An air cylinder's rod drives a guided carrier. The two will never line up exactly, and side load would wear the rod's bush. Design the piece between them.

Rod end: M10 × 1.25, 22 mm of thread. A 5 mm lock nut sits 1 mm from the rod's shoulder, and your part follows it.

Carrier, measured from its front face: a lip 8 mm thick with a slot 16 mm wide, then a chamber 31 mm wide and 7 mm deep. Slot and chamber are open above. Below, a blade screwed under the carrier closes the chamber, 12.2 mm under the rod's axis, so the carrier is raised over your part from beneath.

Force is 643 N pushing and 553 N pulling at worst, 80 mm of travel at 300 mm/s. Lost motion at each reversal should stay under 0.5 mm. The place is damp and gets no regular grease. Five a year. The fitter needs a way to hold it while he tightens the nut.

Everything about this piece is round except the grip for a spanner, so it is turned from 304 bar, with two flats milled afterwards.

A groove does the work. The neck is 15 mm across in the 16 mm slot, so the carrier can sit half a millimetre to either side, and it is free to drop; it can rise until the blade meets the 22 mm head, which is 12.2 − 11 = 1.2 mm. The neck is 8.2 mm long over an 8 mm lip, which gives 0.2 mm of lost motion.

Pushing, a 22 mm collar bears on the lip outside the slot. With the spanner flats turned to the worst position about 40 mm² is left: 643 / 40 = 16 MPa. Pulling, the 22 mm head behind the lip has 62 mm², or 9 MPa.

The collar is 5 mm thick with flats 19 mm apart. The whole length is 18 mm, so the rod's thread engages over 16 mm, and the head ends 2 mm short of the chamber's back.

The model, in CadQuery:

```python
"""Coupling. z runs along the rod toward the carrier, from 0 at the lock nut's face; the carrier's front face meets the collar at z = 5."""

import cadquery as cq

LEAD_IN = 0.5
ROD_THREAD = 10
COUPLING_D, COUPLING_L, COUPLING_BODY, COUPLING_AF, NECK_D, NECK_L = 22, 18, 5, 19, 15, 8.2

r, neck, head = COUPLING_D / 2, NECK_D / 2, COUPLING_BODY + NECK_L

body = (
    cq.Workplane("XZ")
    .polyline([(0, 0), (r, 0), (r, COUPLING_BODY), (neck, COUPLING_BODY), (neck, head), (r, head), (r, COUPLING_L), (0, COUPLING_L)])
    .close()
    .revolve(360, (0, 0), (0, 1))
    .faces("<Z or >Z")
    .edges()
    .chamfer(LEAD_IN)
    .faces(">Z")
    .workplane()
    .hole(ROD_THREAD)
)

flats = (  # spanner flats
    cq.Workplane("XY")
    .pushPoints([(0, s * (COUPLING_AF / 2 + 2)) for s in (-1, 1)])
    .rect(COUPLING_D, 4)
    .extrude(COUPLING_BODY)
)

result = body.cut(flats)
```
